The motor magnet of a vacuum pump spins at 60,000 rpm and is brittle: samarium-cobalt, weak in tension. Please design what holds it together from outside.

The magnet is a ring, 12 mm bore, 17.5 mm outside (ground, +0.001 to +0.009) and 24 mm long, magnetised across its diameter. It is fitted before it is magnetised, so heat does no harm then. It turns inside a stator bore of 21 mm, whose field alternates at 1 kHz relative to the frame. Leave at least 0.5 mm of air per side. Nothing may stand past the magnet's ends.

The part runs in rough vacuum with traces of oil, at up to 90 °C. One per pump makes 1,500 a year.

A brittle ring has to be squeezed before it spins, so this is a plain sleeve shrunk over it. The bore is 17.48 mm, a nominal grip of 0.02 mm. The bore is held to H6, 0 to +0.011 mm, so the grip is at least 0.010 mm. On the largest magnet the grip is 0.029 mm. The sleeve's hoop stress is then at most 0.029 / 17.5 × 114 GPa = 190 MPa, and its own spin adds about 15 MPa. Titanium grade 5 yields above 800 MPa. At the smallest grip the sleeve presses with about 5 MPa, which squeezes the magnet's bore with some 20 MPa, where spin pulls with about 23 MPa. The few MPa of tension left are well within the 35 MPa or so that samarium-cobalt bears.

Titanium is not magnetic, so it doesn't short the magnet's field, and it conducts electricity poorly, which keeps eddy currents small. Steel of a magnetic grade would fail on the first count, aluminium on the second.

At 350 °C the bore opens by about 0.05 mm and the sleeve drops on.

With 19.5 mm outside, the wall is 1 mm and 0.75 mm of air is left per side. The sleeve is as long as the magnet, 24 mm, with 0.3 mm chamfers. It is turned from bar and bored to size.

CAD program (FreeCAD, mm):

```python
"""Magnet sleeve."""

import FreeCAD as App
import Part
from FreeCAD import Vector

FINE_EDGE = 0.3
MAGNET_D, MAGNET_L, SLEEVE_D, SLEEVE_GRIP = 17.5, 24, 19.5, 0.02


def ring(bore, d, z0, z1, edge):
    """Half section of a plain ring."""
    r0, r1 = bore / 2, d / 2
    points = [
        (r0 + edge, z0),
        (r0, z0 + edge),
        (r0, z1 - edge),
        (r0 + edge, z1),
        (r1 - edge, z1),
        (r1, z1 - edge),
        (r1, z0 + edge),
        (r1 - edge, z0),
    ]
    corners = [Vector(x, 0, z) for x, z in points]
    return Part.Face(Part.makePolygon(corners + corners[:1]))


def plain_ring(bore, d, h, edge):
    return ring(bore, d, 0, h, edge).revolve(Vector(0, 0, 0), Vector(0, 0, 1), 360)


result = plain_ring(MAGNET_D - SLEEVE_GRIP, SLEEVE_D, MAGNET_L, FINE_EDGE)
Part.show(result)
```
